Six push buttons on a robot's frame each release one brake while held, and a limb of the arm may then sink. A part is needed over them that lets a fingertip press one button on purpose, but keeps a hand or tool from pressing several. The buttons stand in a line, 18 mm apart, under a rubber membrane on the frame's cover. From the middle of the row, the cover has two M4 threads at 62 mm to each end. On top of this part lies a collar of 10 mm aluminium, 50 x 148 mm outside, with an opening of 32 x 110 mm. The membrane must stay pressed down all round, as the robot is hosed. Production is 1,500 a year.

The part is a plate with one hole for each button. A 14 mm hole admits a fingertip, and at 18 mm pitch it leaves a web of 4 mm between neighbours. A palm or the side of a tool rests on the webs.

I make it from 4 mm aluminium 5052, laser-cut and painted black. The thickness sets the membrane back from the surface. It does not make the plate stiff enough to press the rubber down between two screws 124 mm apart: with only 0.1 MPa on the rubber, the plate alone would bow by about 0.8 mm, and the 1.5 mm membrane is squeezed by just 0.3 mm. The collar has to do that. Its two long sides, each 9 mm wide and 10 mm thick, are over eight times as stiff as the plate, and with them the bow at 0.1 MPa is 0.09 mm. But to squeeze the rubber by the full 0.3 mm, a fifth of its thickness, takes about 0.5 MPa or more, and at that even plate and collar together would bow by over 0.4 mm. So the middle of the row keeps about 0.1 mm of squeeze at best, and less as the cover under it bows too. That is too little to rely on under a hose: the membrane must also be glued down to the cover all round its rim, clear of the buttons. The plate must never be fitted without the collar.

Outside it measures 42 x 140 mm with 16 mm corners, so its edge disappears under the collar. The outer holes end 52 mm from the middle, inside the collar's opening of 55 mm. The two 4.5 mm screw holes lie beyond that, under the collar, so the same M4 screws clamp collar, plate and membrane.

The part in FreeCAD (millimetres):

```python
"""Button guard."""

import FreeCAD as App
import Part
from FreeCAD import Vector

CLEARANCE = {3: 3.4, 4: 4.5, 5: 5.5, 6: 6.6, 8: 9, 10: 11, 12: 13.5, 16: 17.5, 20: 22, 24: 30}
LID_T = 4


def oblong(u0, u1, v0, v1, radius, thickness):
    block = Part.makeBox(u1 - u0, v1 - v0, thickness, Vector(u0, v0, 0))
    corners = [e for e in block.Edges if e.BoundBox.ZLength > thickness / 2]
    return block.makeFillet(radius, corners)


GUARD = (-21, 21, -70, 70, 16)
BUTTON_PITCH = 18
BUTTON_HOLE = 14
GUARD_BOLTS = [Vector(0, v, 0) for v in (-62, 62)]  # M4


def plate(outline, thickness, *holes):
    """A flat cut piece on z = 0, with holes (places, diameter)."""
    drills = []
    for places, d in holes:
        for p in places:
            drills.append(Part.makeCylinder(d / 2, 3 * thickness, p - Vector(0, 0, thickness)))
    return oblong(*outline, thickness).cut(drills)


BUTTONS = [Vector(0, (k - 2.5) * BUTTON_PITCH, 0) for k in range(6)]

result = plate(GUARD, LID_T, (BUTTONS, BUTTON_HOLE), (GUARD_BOLTS, CLEARANCE[4]))
Part.show(result)
```
